After a glass instrument sphere is closed, air is drawn out through one fitting in its wall, which is then plugged for years at sea. Design that fitting. Heights count from the outer face of the sealing washer it sits on.

- Washer: 29 mm outside, 12.1 mm bore; its O-ring groove reaches 19 mm diameter and needs a flat face over it.
- Inside the sphere, an M12x1 nut 6 mm high bears at 19.3 mm below the datum.
- The plug has an M6 thread 10 mm long, plain for its first 2.5 mm, and a flat-faced head 17 mm across without a groove.
- Sea pressure up to 716 bar on the outside.
- It must be held by a spanner while nut and plug are tightened.
- 80 a year.

One turned piece of grade 2 titanium does it: a 26 mm head, 12 mm high, on a 12 mm stem 32 mm long. M12x1 covers the stem's last 16 mm, so the nut at 19.3 to 25.3 mm runs wholly on thread. A 3 mm bore is the air's way out.

The plug brings no groove, so I put one in the head's top: 9 to 13 mm diameter and 1.15 deep, for a 9 x 1.5 O-ring. The sea presses the plug onto it. Over a 9 mm circle at 71.6 MPa that is 4.6 kN; the land inside the groove alone would carry it at 155 MPa, below the metal's 275 MPa yield.

The M6 thread starts 3.5 mm down, under a 6.6 mm clearance bore that takes the plug's plain shank, and 6.5 mm of it engages. Two spanner flats, 22 mm apart, are milled on the upper half of the head. The lower half stays round over the washer.

CAD program (FreeCAD, mm):

```python
"""Vacuum port."""

import FreeCAD as App
import Part
from FreeCAD import Vector

DOWN = Vector(0, 0, -1)
PITCH = {2: 0.4, 3: 0.5, 4: 0.7, 5: 0.8, 6: 1}
CLEAR = {2: 2.4, 3: 3.4, 4: 4.5, 5: 5.5, 6: 6.6}
STEM_GROOVE_DEPTH = 1.15
STEM_D = 12
STEM_L = 32
HEAD_D = 26
HEAD_FLATS = 22
VACUUM_HEAD = 12
VACUUM_BORE = 3
BUNG_D = 6
BUNG_TAP = 12
BUNG_GROOVE = (9, 13)
BUNG_SHANK = 3.5


def stepped(z, *steps, edge=0.5, bore=False, floor=None):
    """The outline (diameter, z) of steps given as (diameter, end), with a lead-in on each proud corner; a blind bore ends square at its floor."""
    way, outline = -1 if bore else 1, []
    for k, (d, end) in enumerate(steps):
        first, last = (not 0 <= n < len(steps) or way * (d - steps[n][0]) > 2 * edge + 0.2 for n in (k - 1, k + 1))
        outline += [(d - 2 * way * edge, z), (d, z + edge)] if first and z != floor else [(d, z)]
        outline += [(d, end - edge), (d - 2 * way * edge, end)] if last and end != floor else [(d, end)]
        z = end
    return outline


def half(outline):
    """Half the section of a round piece, between its outline and the axis."""
    points = [Vector(0, 0, outline[0][1])]
    points += [Vector(d / 2, 0, z) for d, z in outline]
    points += [Vector(0, 0, outline[-1][1]), points[0]]
    return Part.Face(Part.makePolygon(points))


def band(inner, outer, z0, z1):
    """Half the section of a ring or groove."""
    corners = [(inner / 2, z0), (outer / 2, z0), (outer / 2, z1), (inner / 2, z1), (inner / 2, z0)]
    return Part.Face(Part.makePolygon([Vector(x, 0, z) for x, z in corners]))


def revolve(face):
    return face.revolve(Vector(0, 0, 0), Vector(0, 0, 1), 360)


def spanner_flats(flats, z, depth):
    """What is milled off a round head for a spanner."""
    return Part.makeCompound([
        Part.makeBox(2 * flats, flats, depth, Vector(-flats, y, z - depth))
        for y in (flats / 2, -1.5 * flats)
    ])


def pilot_depth(d, depth):
    return depth + 3 * PITCH[d]


def tapped(d, depth, top):
    """A blind tapped hole, down from top."""
    thread = Part.makeCylinder(d / 2, depth, top, DOWN)
    pilot = Part.makeCylinder((d - PITCH[d]) / 2, pilot_depth(d, depth), top, DOWN)
    return thread.fuse(pilot)


VACUUM_PORT = stepped(-STEM_L, (STEM_D, 0), (HEAD_D, VACUUM_HEAD), edge=0.7)

top = Vector(0, 0, VACUUM_HEAD)

port = revolve(half(VACUUM_PORT))
port = port.cut(spanner_flats(HEAD_FLATS, VACUUM_HEAD, VACUUM_HEAD / 2))
port = port.cut(Part.makeCylinder(VACUUM_BORE / 2, VACUUM_HEAD + STEM_L, top, DOWN))
port = port.cut(tapped(BUNG_D, BUNG_TAP, top))
port = port.cut(Part.makeCylinder(CLEAR[BUNG_D] / 2, BUNG_SHANK, top, DOWN))
port = port.cut(revolve(band(*BUNG_GROOVE, VACUUM_HEAD - STEM_GROOVE_DEPTH, VACUUM_HEAD)))

result = port.removeSplitter()
Part.show(result)
```
